We need something to cushion the liquid tank of a disinfection robot on the tray beneath it. Take the tank's centre as datum. Its underside is 340 × 230 mm, but the edges are rounded at 20 mm. The tray floor is flat ABS, 400 × 232 mm between its walls and centred under the tank. Screw heads and a drain fitting stand up from it, none nearer than 175 mm to the centre along the length. Spilt disinfectant must still find its way to that drain.

The full tank weighs about 17 kg, and straps hold it down from above. The robot rolls over 5 mm steps all day, and the tank must not creep or chafe. There is room for 3 mm between tank and tray. We build 100 robots a year, with one cushion in each.

The cushion only has to bear where the tank is flat, so it is a plain rectangle of 300 × 190 mm. Anything larger would lie under the rounded edges and carry nothing. It ends 150 mm from the centre, which leaves the drain and the screw heads free. Spills have an open channel round the mat, partly under the tank's rounded edges: 21 mm wide along the sides and 50 mm at the ends.

EPDM rubber stands water-based disinfectant. The load is light: the full tank's 167 N over 57,000 mm² is 2.9 kPa. The straps press on it too, but even 1,000 N in all would be only 17.5 kPa. That squeezes solid rubber with a modulus of about 3 MPa by 0.6%, or 0.01 mm. A sheet of 2 mm therefore keeps its thickness, fits the 3 mm gap and still separates tank and tray.

It is cut from self-adhesive sheet and stuck to the tray, so it can't creep and stays behind when the tank is lifted out. The corners are rounded at 5 mm, because a sharp corner is where a stuck sheet starts to peel.

CAD program (OpenSCAD, mm):

```openscad
// Tank mat.

$fn = 96;

MAT = [300, 190];  // it cushions the tank
MAT_T = 2;
MAT_R = 5;

module rounded_rectangle(size, radius) {
    offset(r = radius)
        square([size[0] - 2 * radius, size[1] - 2 * radius], center = true);
}

module tank_mat() {
    linear_extrude(height = MAT_T)
        rounded_rectangle(MAT, MAT_R);
}

tank_mat();
```
